This is the end electrode through which an ion trap sends its ions to a detector. Outer face at z = 0, trap centre at z = -28 mm.

- Field surface: a hyperbola of revolution for r0 = 10 mm, 2z² - r² = r0², moved out so that its tip is 7.8 mm from the centre.
- Quartz spacer: 48.46 mm outside, 43 mm bore, edges chamfered 0.3 mm, end face at z = -13.2. Keep it centred from 20 to 250 °C.
- Three earthed 3 mm studs on a radius of 27 mm, from 60°. Insulating bushings on them, 6.3 mm across, bear at z = -4.
- A 0.5 mm lead, held by a vented M2 x 4 screw in the side at 225°, z = -7.1.
- The stack passes a 71.1 mm bore, with wires alongside at a radius of 33 mm.
- Ions leave near the axis and spread toward the detector.
- 300 yearly.

The field surface and the spacer's register must share one axis, so both are turned in the same chucking, the dome last. The material is 304, polished and chromium plated. At 62 mm across, the cap leaves room for the wires.

Ions need short holes. A 90° recess, 44 mm at the mouth, comes in from the back to within 0.7 mm of the tip, and its rounded end suits the cutter. Seven 1.3 mm holes, one central and six at a radius of 1.9 mm, let the ions out with 0.6 mm of steel between neighbours.

The register is 48.5 mm across and 1 mm deep, outside the quartz, because steel grows faster when heated and would crack a spacer it filled. Seats 6.5 mm wide and 4 mm deep take the bushings, and the 4.8 mm holes below them stay 0.9 mm from the studs. The side has an M2 thread for the lead, and a 7 mm groove crosses the rim at 270°.

The model, in OpenSCAD:

```openscad
// Exit cap. As it sits in the stack: the back face on z = 0, the dome pointing down.

$fn = 96;
eps = 0.01;

EDGE = 0.4;  // edge break
M2 = 2;
R0 = 10;
Z0 = 7.8;
ELECTRODE_D = 62;
CAP_T = 14.2;
RIM_T = 4.6;
// every electrode centres its spacer from outside, so that hot steel grows away from the quartz
REGISTER_D = 48.5;
REGISTER_DEPTH = 1;
// inside the seat the floor follows the turning tool's edge
REGISTER_BORE = 40.7;
REGISTER_FLAT_D = 43.4;
REGISTER_RISE = 0.07;
SPACER_H = 13.5;
// 90 degree recess in each cap
CONE_D = 44;
CONE_TIP_R = 6;
// round a seventh, central hole
EXITS = 6;
EXIT_R = 1.9;
EXIT_D = 1.3;
GROOVE_ANGLE = 270;
GROOVE_W = 7;
GROOVE_R = 28.5;
GROOVE_FLARE_R = 30.4;
TERMINAL_ANGLE = 225;
TAP_HOLE_DEPTH = 7;
STUDS = 3;
STUD_R = 27;
STUD_START = 60;
STUD_HOLE_D = 4.8;
BUSH_SEAT_D = 6.5;
BUSH_SEAT_DEPTH = 4;
WEB_T = RIM_T - 2 * REGISTER_DEPTH;
CAP_TO_CENTRE = CAP_T - REGISTER_DEPTH + SPACER_H + WEB_T / 2;

// Height of a cap's dome over its back face.
function dome_z(r) = CAP_TO_CENTRE - Z0 - (sqrt(R0^2 + r^2) - R0) / sqrt(2);

DOME_R = sqrt((R0 + sqrt(2) * (dome_z(0) - CAP_T))^2 - R0^2);
DOME_STEPS = 48;
CONE_DEPTH = CONE_D / 2 - CONE_TIP_R * (sqrt(2) - 1);
TIP_STEPS = 16;

// Profile of the groove that seats a spacer, under a face on y = 0.
module register() {
    polygon([
        [REGISTER_BORE / 2, eps],
        [REGISTER_BORE / 2, REGISTER_RISE - REGISTER_DEPTH],
        [REGISTER_FLAT_D / 2, -REGISTER_DEPTH],
        [REGISTER_D / 2, -REGISTER_DEPTH],
        [REGISTER_D / 2, eps]
    ]);
}

module cap_profile() {
    r = ELECTRODE_D / 2;
    dome = [for (i = [0:DOME_STEPS]) let (x = DOME_R * i / DOME_STEPS) [x, dome_z(x)]];
    tip = [for (i = [0:TIP_STEPS]) let (a = 45 + 45 * i / TIP_STEPS)
        [CONE_TIP_R * cos(a), CONE_DEPTH - CONE_TIP_R + CONE_TIP_R * sin(a)]];
    polygon(concat(
        dome,
        [[r - EDGE, CAP_T], [r, CAP_T - EDGE], [r, EDGE], [r - EDGE, 0], [CONE_D / 2, 0]],
        tip
    ));
}

// What both end caps share; the back face lies on z = 0 and the dome points up.
module cap_blank() {
    difference() {
        rotate_extrude($fn = 192)
            difference() {
                cap_profile();
                translate([0, CAP_T]) register();
            }
        for (i = [0:STUDS - 1])
            rotate(STUD_START + i * 360 / STUDS)
                translate([STUD_R, 0, -eps]) {
                    cylinder(h = CAP_T + 2 * eps, d = STUD_HOLE_D);
                    cylinder(h = BUSH_SEAT_DEPTH + eps, d = BUSH_SEAT_D);
                }
    }
}

module exit_hole() {
    translate([0, 0, -CAP_TO_CENTRE])
        cylinder(h = CAP_TO_CENTRE, d = EXIT_D);
}

// Open-ended groove through the rim, flared at the outside, its back edge broken.
module groove() {
    r = ELECTRODE_D / 2;
    rotate(GROOVE_ANGLE) {
        translate([0, 0, -CAP_T - eps])
            linear_extrude(CAP_T + 2 * eps) {
                hull()
                    for (x = [GROOVE_R, 2 * r - GROOVE_R])
                        translate([x, 0]) circle(d = GROOVE_W);
                translate([GROOVE_FLARE_R + GROOVE_W / 2, 0])
                    circle(GROOVE_W, $fn = 4);
            }
        hull()
            for (x = [GROOVE_R, 2 * r - GROOVE_R])
                translate([x, 0, -2 * EDGE])
                    cylinder(h = 2 * EDGE + eps, r1 = GROOVE_W / 2 - EDGE, r2 = GROOVE_W / 2 + EDGE + eps);
    }
}

difference() {
    rotate([180, 0, 0]) cap_blank();
    exit_hole();
    for (i = [0:EXITS - 1])
        rotate(i * 360 / EXITS)
            translate([EXIT_R, 0, 0]) exit_hole();
    groove();
    rotate(TERMINAL_ANGLE)
        translate([ELECTRODE_D / 2 - TAP_HOLE_DEPTH, 0, -CAP_T / 2])
            rotate([0, 90, 0])
                cylinder(h = TAP_HOLE_DEPTH + eps, d = M2);
}
```
